Each finger of a small gripper has two equal layers, 3 mm apart. This is one layer of the finger that the servo turns; it also drives the opposite finger.

Datum: the pivot; x along the finger's root, the opposite finger toward −y.
- Servo horn between the layers: 7 mm hub at the pivot, passing through the layer next to the servo; arm along +x with screw holes at 8.5 and 13.4 mm. Its centre screw, with a 5 mm head, goes in through the other layer.
- Opposite finger: pivot 18.4 mm away, turning equally and oppositely. Its teeth are module 1.5, twelve to the circle, 20° pressure angle.
- Swing: 22° to 67° outward from straight ahead.
- Soft fingertip: a pocket 14 mm deep for each layer, 6.6 mm wide and 3 mm thick at its mouth, tapering to 6.3 mm and 2.4 mm at its floor so that it grips; its mouth centred at (41.3, −17.1), running in at −48°.
- The layers must be tied together along the finger.
- Torque: 0.15 N m at stall, shared by two layers.
- 4,000 a year.

Gear and finger are cut as one plate from 3 mm acrylic, so the teeth need no joint to the finger. Laser cutting makes teeth of module 1.5 with no gear tool.

Eleven of the twelve teeth are there; the finger leaves where the twelfth would be, and the 45° swing never needs it. The pitch circles add up to 18 mm against 18.4 mm between pivots, which gives backlash. If the opposite finger takes all the torque, each layer's tooth sees 0.15/0.009/2 = 8 N. The tooth narrows to 2.07 mm at its root, 3.4 mm below its tip, so it bends at about 6 x 8 x 3.4/(3 x 2.07²) = 13 MPa. The sharp corner there can treble that to about 40 MPa, still under the 70 MPa or so at which acrylic breaks.

In the layer next to the servo, the hub sits in a 7.1 mm bore, which centres the finger, and two 2.3 mm holes take the horn's screws. In the other layer the same bore lets the centre screw through. From there four limbs, 5.5 mm wide narrowing to 3.6 mm, curl inward to the tip. Two round knuckles have M3 holes for the screws and spacers that tie the layers. The last bend lies inside the soft tip and helps to hold it.

The model, in CadQuery:

```python
"""Driven finger."""

import math
import cadquery as cq

T = 3
M3_HOLE = 3.2
HORN_HUB_D = 7
HORN_HOLES = (8.5, 13.4)
HORN_BORE, HORN_SCREW_HOLE = HORN_HUB_D + 0.1, 2.3
MODULE, TEETH, PRESSURE_ANGLE = 1.5, 12, 20
FINGER_LIMBS = [(21.9, 0, 5.5), (15.9, -19, 5.2), (18.4, -66, 4.6), (6.6, -27, 3.6)]  # length, angle, width
KNUCKLES = (8.6, 11.4)


def polar(r, degrees):
    return (r * math.cos(math.radians(degrees)), r * math.sin(math.radians(degrees)))


def horn_pattern(*sides):
    """Bore for a horn's hub, and screw holes along x on the given sides."""
    return (
        cq.Workplane("XY")
        .circle(HORN_BORE / 2)
        .pushPoints([(s * x, 0) for s in sides for x in HORN_HOLES])
        .circle(HORN_SCREW_HOLE / 2)
        .extrude(T)
    )


def finger_joints():
    """Pivot, both knuckles, knee and tip."""
    joints = [(0, 0)]
    for length, angle, _ in FINGER_LIMBS:
        (x, y), (dx, dy) = joints[-1], polar(length, angle)
        joints.append((x + dx, y + dy))
    return joints


def gear_tooth():
    """An involute tooth on the x axis; each flank is one arc from the base circle to the tip."""
    pitch = MODULE * TEETH / 2
    base, tip, root = pitch * math.cos(math.radians(PRESSURE_ANGLE)), pitch + MODULE, pitch - 1.25 * MODULE
    middle = (pitch + tip) / 2 - 0.4
    involute = lambda r: math.degrees(math.tan(math.acos(base / r)) - math.acos(base / r))
    half = lambda r: 90 / TEETH + involute(pitch) - involute(r)
    return (
        cq.Workplane("XY")
        .moveTo(*polar(root - 1, half(base)))
        .lineTo(*polar(base, half(base)))
        .threePointArc(polar(middle, half(middle)), polar(tip, half(tip)))
        .lineTo(*polar(tip, -half(tip)))
        .threePointArc(polar(middle, -half(middle)), polar(base, -half(base)))
        .lineTo(*polar(root - 1, -half(base)))
        .close()
        .extrude(T)
    )


def finger_outline(first_tooth):
    """Origin on the pivot; it curls toward -y."""
    joints = finger_joints()
    finger = cq.Workplane("XY").circle(MODULE * (TEETH / 2 - 1.25)).extrude(T)
    tooth = gear_tooth()
    for a in range(first_tooth, 361 - first_tooth, 360 // TEETH):
        finger = finger.union(tooth.rotate((0, 0, 0), (0, 0, 1), a))
    for (x, y), (length, angle, width) in zip(joints, FINGER_LIMBS):
        limb = (
            cq.Workplane("XY")
            .center(length / 2, 0)
            .slot2D(length + width, width)
            .extrude(T)
            .rotate((0, 0, 0), (0, 0, 1), angle)
            .translate((x, y, 0))
        )
        finger = finger.union(limb)
    for at, d in zip(joints[1:], KNUCKLES):
        finger = finger.union(cq.Workplane("XY").moveTo(*at).circle(d / 2).extrude(T))
        finger = finger.cut(cq.Workplane("XY").moveTo(*at).circle(M3_HOLE / 2).extrude(T))
    return finger


result = finger_outline(30).cut(horn_pattern(1))
```
